- Cool outer front of an oven body, 885 mm wide and 512 mm high.
- Datum: middle of the lower edge; x right, z up.
- Door opening: x ±385, z 95 to 420. The door's 8 mm wide braid presses on the face all round it.
- Two magnetic catches snap into 1 mm sheet, in cut-outs 14 mm wide and 50 mm high at x 412, z 130 and 382.
- Side walls: each has a 20 mm flange behind this panel, reaching in to x ±422.5, and a 13 mm rim along the top.
- Floor tray: 20 mm upstand behind the lower edge.
- Top sheet: lies 1 mm below the body's top.
- Two catches pull 3 kg each. Warm, greasy, wiped daily.
- Yearly need: 300.

The braid seals only on a flat face, so the panel is one flat sheet of 1 mm stainless 304 with a single fold along the top. That gauge is also what the catches snap into. The laser cuts the outline, the door opening and both catch slots.

The sides and bottom need no flanges, because the side walls and floor tray already put theirs behind the sheet for welding. The top rim turns back 13 mm to hold the top sheet. It is 858.6 mm long, so it fits between the side walls' rims with 0.2 mm at each end.

The catch slots leave a 20 mm web beside the door opening, wide enough for the braid, and clear the side wall's flange by 3.5 mm.

The model, in FreeCAD:

```python
"""Front panel."""

import math

import FreeCAD as App
import Part
from FreeCAD import Vector

SKIN = 1
LENGTH = 885
HEIGHT = 512
RIM = 13
MOUTH_X = 385
MOUTH_Z = (95, 420)
CATCH_X, CATCH_Z, CATCH_CUT = 412, (130, 382), (14, 50)

TOP_RIM = LENGTH - 2 * RIM - 0.4

panel = Part.makeBox(LENGTH, SKIN, HEIGHT - 2 * SKIN, Vector(-LENGTH / 2, 0, 0))


def point(y, z):
    return Vector(-TOP_RIM / 2, y, z)


def bend(radius, start, end):
    d = radius * math.sqrt(0.5)
    middle = point(2 * SKIN - d, HEIGHT - 2 * SKIN + d)
    return Part.Arc(start, middle, end).toShape()


# Sheet folded along an axis, inside radius SKIN
outer_start = point(0, HEIGHT - 2 * SKIN)
outer_end = point(2 * SKIN, HEIGHT)
inner_start = point(2 * SKIN, HEIGHT - SKIN)
inner_end = point(SKIN, HEIGHT - 2 * SKIN)
profile = Part.Wire([
    Part.makeLine(point(0, HEIGHT - 3 * SKIN), outer_start),
    bend(2 * SKIN, outer_start, outer_end),
    Part.makeLine(outer_end, point(RIM, HEIGHT)),
    Part.makeLine(point(RIM, HEIGHT), point(RIM, HEIGHT - SKIN)),
    Part.makeLine(point(RIM, HEIGHT - SKIN), inner_start),
    bend(SKIN, inner_start, inner_end),
    Part.makeLine(inner_end, point(SKIN, HEIGHT - 3 * SKIN)),
    Part.makeLine(point(SKIN, HEIGHT - 3 * SKIN), point(0, HEIGHT - 3 * SKIN)),
])
flange = Part.Face(profile).extrude(Vector(TOP_RIM, 0, 0))

mouth = Part.makeBox(
    2 * MOUTH_X, 8, MOUTH_Z[1] - MOUTH_Z[0], Vector(-MOUTH_X, -4, MOUTH_Z[0])
)

catches = [
    Part.makeBox(
        CATCH_CUT[0], 8, CATCH_CUT[1],
        Vector(CATCH_X - CATCH_CUT[0] / 2, -4, z - CATCH_CUT[1] / 2),
    )
    for z in CATCH_Z
]

result = panel.fuse(flange).cut([mouth] + catches).removeSplitter()
Part.show(result)
```
